One pin joins the press cylinder of a tow crimper to the roll carrier. Fitters pull it at every service to free the carrier, so it has to come out by hand, without a press, and go back in as often as needed.

It passes through a fork whose outer faces are 24 mm apart, with a 12 mm gap in the middle. In the gap sits an eye 11.2 mm thick. Fork and eye both have 10 mm holes. The eye turns by 9.3 degrees on the pin each time the rolls open or close.

The cylinder pushes with up to 5.5 kN, square to the pin. Spin finish and wash water reach the joint, and a rusted pin would not come out. The pin must not wander out while running. Quantity: 40 a year.

To come out by hand, the pin is a sliding fit of 9.96 mm in the 10 mm holes, with a head on one end and a clip on the other.

Bending and rust decide the material. Half the load acts 3 + 0.4 + 2.8 = 6.2 mm from the middle of the eye's half, so the moment is 2750 x 6.2 = 17,000 N mm. On a 9.96 mm pin that makes 17,000/97 = 175 N/mm². Aged 17-4PH carries this with ample reserve and doesn't rust fast in its holes. The pin is turned from bar bought already aged, so no heat treatment follows.

The head is 13 mm across and 3 mm thick, with a rounded edge. The clip groove, 8 mm in diameter and 1.1 mm wide, starts 24.1 mm from the head, just outside the 24 mm fork. A further 2.9 mm of pin backs the clip.

CAD program (OpenSCAD, mm):

```openscad
// Clevis pin.

$fn = 96;

RUN = 0.04;
CLEVIS_PIN_D = 10;
CLEVIS_W = 24;
PIN_HEAD = [13, 3];
PIN_CROWN = 2.5;
CLIP_GROOVE = [8, 1.1];
CLIP_AT = CLEVIS_W + 0.1;
PIN_CHAMFER = 0.5;

d = CLEVIS_PIN_D - RUN;
head_d = PIN_HEAD[0];
head_t = PIN_HEAD[1];
root = CLIP_GROOVE[0];
width = CLIP_GROOVE[1];

module pin() {
    // Rounded lower edge of the head
    crown = [for (i = [0 : $fn / 4])
        let (a = -90 + i * 360 / $fn)
        [head_d / 2 - PIN_CROWN + PIN_CROWN * cos(a),
         -head_t + PIN_CROWN + PIN_CROWN * sin(a)]];

    rotate_extrude()
        polygon(concat(
            [[0, -head_t]],
            crown,
            [
                [head_d / 2, 0],
                [d / 2, 0],
                [d / 2, CLIP_AT],
                [root / 2, CLIP_AT],
                [root / 2, CLIP_AT + width],
                [d / 2, CLIP_AT + width],
                [d / 2, CLIP_AT + 4 - PIN_CHAMFER],
                [d / 2 - PIN_CHAMFER, CLIP_AT + 4],
                [0, CLIP_AT + 4]
            ]
        ));
}

pin();
```
